- Fixed reading edge for a graduated drum that moves along its axis as it turns.
- Datum: the drum's axis, and a flat seat on the frame square to it (distance 0).
- Drum: 61 mm diameter. Its near end moves from 31.5 to 6.5 mm from the seat, 0.3175 mm a turn.
- Its wider grip, 62.5 mm, comes as near as 35 mm to the seat.
- The edge must lie along one radial plane and be usable over the whole travel. It should also show roughly how many turns have been made.
- Seat: two M3 threads, 40 and 47 mm from the axis, 5 mm to one side of the reading plane.
- Indoor bench, touched by hands. 100 needed each year.

A strip of 1.5 mm stainless sheet, cut by laser and bent once, gives a foot on the seat and a blade along the drum. It needs no coating where hands touch it.

The blade's inner face is 31.5 mm from the axis, so it stands 1 mm off the drum: near enough to read without much parallax, and never rubbing. It reaches 34 mm from the seat. That overlaps the drum by 2.5 mm at one end of travel and stays 1 mm short of the grip at the other.

One long edge of the 10 mm strip lies in the reading plane. Sixteen marks, 4 mm long, start at that edge, one for every five turns, 1.59 mm apart. The drum's end passes them and so counts the turns. The two 3.4 mm holes leave a little room to set the edge.

CAD program (CadQuery, mm):

```python
"""Pointer. The dial is read against its edge at y = 0."""

import cadquery as cq

CLEAR = {2.5: 2.9, 3: 3.4, 4: 4.5}
NUT_X = -59.5
PITCH = 25.4 / 80
TRAVEL = 25
DIAL_X = -91
ENGRAVED = 0.3
POINTER_R = 31.5
POINTER_L, POINTER_W, POINTER_T, POINTER_FOOT = 34, 10, 1.5, 52  # it overlaps the lines all through the stroke, and ends short of the grip
POINTER_HOLES = [(r, POINTER_W / 2) for r in (40, 47)]
MARK_W = 0.3
MARK_L = 4
MARKS = [NUT_X - DIAL_X - turns * PITCH for turns in range(0, round(TRAVEL / PITCH), 5)]  # the drum's edge counts turns on them

face = POINTER_R + POINTER_T
pointer = (
    cq.Workplane("XZ")
    .moveTo(POINTER_FOOT, 0)
    .lineTo(POINTER_FOOT, POINTER_T)
    .lineTo(face + POINTER_T, POINTER_T)
    .tangentArcPoint((face, 2 * POINTER_T), relative=False)
    .lineTo(face, POINTER_L)
    .lineTo(POINTER_R, POINTER_L)
    .lineTo(POINTER_R, 2 * POINTER_T)
    .tangentArcPoint((POINTER_R + 2 * POINTER_T, 0), relative=False)
    .close()
    .extrude(-POINTER_W)
)
holes = cq.Workplane("XY").pushPoints(POINTER_HOLES).circle(CLEAR[3] / 2).extrude(POINTER_T)
marks = (
    cq.Workplane("XY")
    .pushPoints([(face, MARK_L / 2, z) for z in MARKS])
    .box(2 * ENGRAVED, MARK_L, MARK_W)
)

result = pointer.cut(holes).cut(marks)
```
